On the exit side of a pick-and-place machine, the bed under the strip lanes runs on 490 mm past the middle of its last iron pedestal, and a bracket on each of the pedestal's two side faces has to hold that overhang up. Measured from the pedestal's middle (x = 0) and the bed's underside (z = 0), the face is upright and 100 mm long, with its ends rounded to 10 mm, and the bed reaches 14 mm out over it; the overhang with its lanes weighs an estimated 25 kg, centred near x = 300 mm. A side panel at x = 88 to 90 mm leaves a notch from 4 mm inside the face to 18 mm outside it, open down to z = -72 mm, and 120 brackets are needed a year.

Moments about the pedestal's middle give the load: with a reach of 228 mm, each bracket carries about 250 x 300/(2 x 228) = 165 N at its tip.

A flat plate standing on edge is stiff in just that direction. I mill it from 10 mm 6061 plate and anodise it. It lies wholly under the bed's 14 mm ledge and passes the panel's notch.

It is 72 mm deep at the pedestal, where the bending is greatest, and tapers to 30 mm near the tip. A four-sided window takes out the middle, which adds least to the stiffness. It leaves 6 mm under the bed and about 8 mm along the sloping edge, and starts 25 mm outside the pedestal.

Two M8 screws, 44 mm apart, clamp it to the iron. Their holes are plain, without counterbores, so the same piece fits either side of the pedestal.

CAD program (build123d, mm):

```python
"""Gusset, drawn in its place on the machine: the pedestal's middle is at x = 650, its side face at y = -300, and the bed's underside at z = 790."""

from typing import NamedTuple
from build123d import *

RIGHT = (1, 0, 0)
BACK = (0, 1, 0)
FRONT = (0, -1, 0)
UP = (0, 0, 1)
CLEARANCE = {3: 3.4, 4: 4.5, 5: 5.5, 6: 6.6, 8: 9, 10: 11, 16: 17.5}
CAP_HEAD = {3: (5.5, 2.5), 4: (7, 3), 5: (8.5, 4), 6: (10, 5), 8: (13, 6), 10: (16, 8), 16: (24, 14)}  # across, key


class Screws(NamedTuple):
    """A set of like screws: the heads bear at seats and face out, grip is what they clamp, sink the counterbore's depth."""
    d: int
    length: int
    grip: float
    out: tuple
    seats: list
    sink: float = 0
    head: str = "Cap"


def about(half, middle=0):
    return (middle - half, middle + half)


def grid(xs, ys, zs):
    xs, ys, zs = (v if isinstance(v, (list, tuple)) else [v] for v in (xs, ys, zs))
    return [(x, y, z) for x in xs for y in ys for z in zs]


PEDESTALS_X = (-650, 0, 650)
PEDESTAL_Y = 300
BED_Z = (790, 800)
GUSSET_T = 10
GUSSET = [(610, BED_Z[0]), (878, BED_Z[0]), (855, 760), (700, 718), (610, 718)]
GUSSET_WINDOW = [(725, 784, 6), (846, 784, 9), (846, 766, 9), (725, 733, 6)]
GUSSET_SCREWS = Screws(8, 25, GUSSET_T, FRONT, grid(about(22, PEDESTALS_X[2]), -PEDESTAL_Y - GUSSET_T, 750))
CUT = Mode.SUBTRACT
LOW = (Align.CENTER, Align.CENTER, Align.MIN)


def boss(places, way, d, length, mode=Mode.ADD):
    with Locations(*[Plane(p, z_dir=way).location for p in places]):
        Cylinder(d / 2, length, align=LOW, mode=mode)


def drill(places, way, d, depth):
    boss(places, way, d, depth, CUT)


def outline(points):
    """A sketch through (u, v) or (u, v, corner radius)."""
    with BuildSketch() as shape:
        Polygon(*[p[:2] for p in points], align=None)
        for u, v, radius in (p for p in points if len(p) == 3 and p[2]):
            fillet(shape.vertices().sort_by_distance((u, v, 0))[0], radius)
    return shape.sketch


def prism(axis, span, sketch, mode=Mode.ADD):
    """Extrudes a sketch over a span of an axis. Its (u, v) are (y, z) along X, (x, z) along Y and (x, y) along Z."""
    plane, way = {"X": (Plane.YZ, RIGHT), "Y": (Plane.XZ, BACK), "Z": (Plane.XY, UP)}[axis]
    extrude(Pos(Vector(way) * min(span)) * (plane * sketch), abs(span[1] - span[0]), dir=way, mode=mode)


def under(screws, depth):
    return [tuple(Vector(p) - Vector(screws.out) * depth) for p in screws.seats]


def clear(*sets):
    """Clearance holes and counterbores for screws that pass through the part."""
    for s in sets:
        drill(under(s, s.grip), s.out, CLEARANCE[s.d], s.grip)
        if s.sink:
            drill(s.seats, s.out, CAP_HEAD[s.d][0] + 1, s.sink)


y = (-PEDESTAL_Y - GUSSET_T, -PEDESTAL_Y)
with BuildPart() as gusset:
    prism("Y", y, outline(GUSSET))
    prism("Y", y, outline(GUSSET_WINDOW), CUT)
    clear(GUSSET_SCREWS)

result = gusset.part
```
